Six small hubs in a robot's wrist, four pulleys and two gears, sit on keyed 8 mm shafts and must be clamped endwise against a shoulder, so that they don't work loose on their keys. Design the piece that goes between each hub's end and the M3 screw in its shaft; at 400 robots that makes 2,400 a year. Each shaft stops 0.8 to 1 mm short of the hub's end, where the pulleys' bores open to 9 mm, and the hub's keyway reaches 5 mm from the axis. The gears' end faces are 14.6 mm across. Over the pulleys a cover leaves only 4.5 mm beyond the hub's end.

The washer has to bear on the hub and never on the shaft, so a flat disc works: the shaft stops short of it. An outside diameter of 11 mm bridges the 8 mm bore, covers the keyway at 5 mm radius and stays inside the gear's 14.6 mm face.

Headroom decides the screw. On a 2.5 mm washer a socket cap head of 3 mm would stand 5.5 mm high and hit the cover. A countersunk M3 lies flush, so 2 mm stays free. The 90° countersink is 6.7 mm wide and 1.7 deep, which leaves 0.8 mm of straight 3.4 mm hole under it.

With 2 kN from the screw, the ring between a pulley's 9 mm mouth and 11 mm carries about 64 MPa. The pulley is the softer side, of aluminium 6061-T6, but that yields only at about 240 MPa, so it and the washer's C45 both bear the load easily. At 2,400 a year it is turned, drilled, countersunk and parted off the bar in one run, then blackened.

CAD program (CadQuery, mm):

```python
"""End washer."""

import cadquery as cq

CLEAR = {3: 3.4, 4: 4.5, 5: 5.5, 6: 6.6, 8: 9, 10: 11, 12: 13.5, 16: 18}
SUNK_HEAD = 2.24  # ISO 10642, in diameters

SHAFT_COLLAR = 11
END_WASHER = (3, SHAFT_COLLAR, 2.5)


def end_washer(screw, outside, thickness):
    return (
        cq.Workplane("XY")
        .circle(outside / 2)
        .extrude(thickness)
        .faces(">Z")
        .workplane()
        .cskHole(CLEAR[screw], SUNK_HEAD * screw, 90)
    )


result = end_washer(*END_WASHER)
```
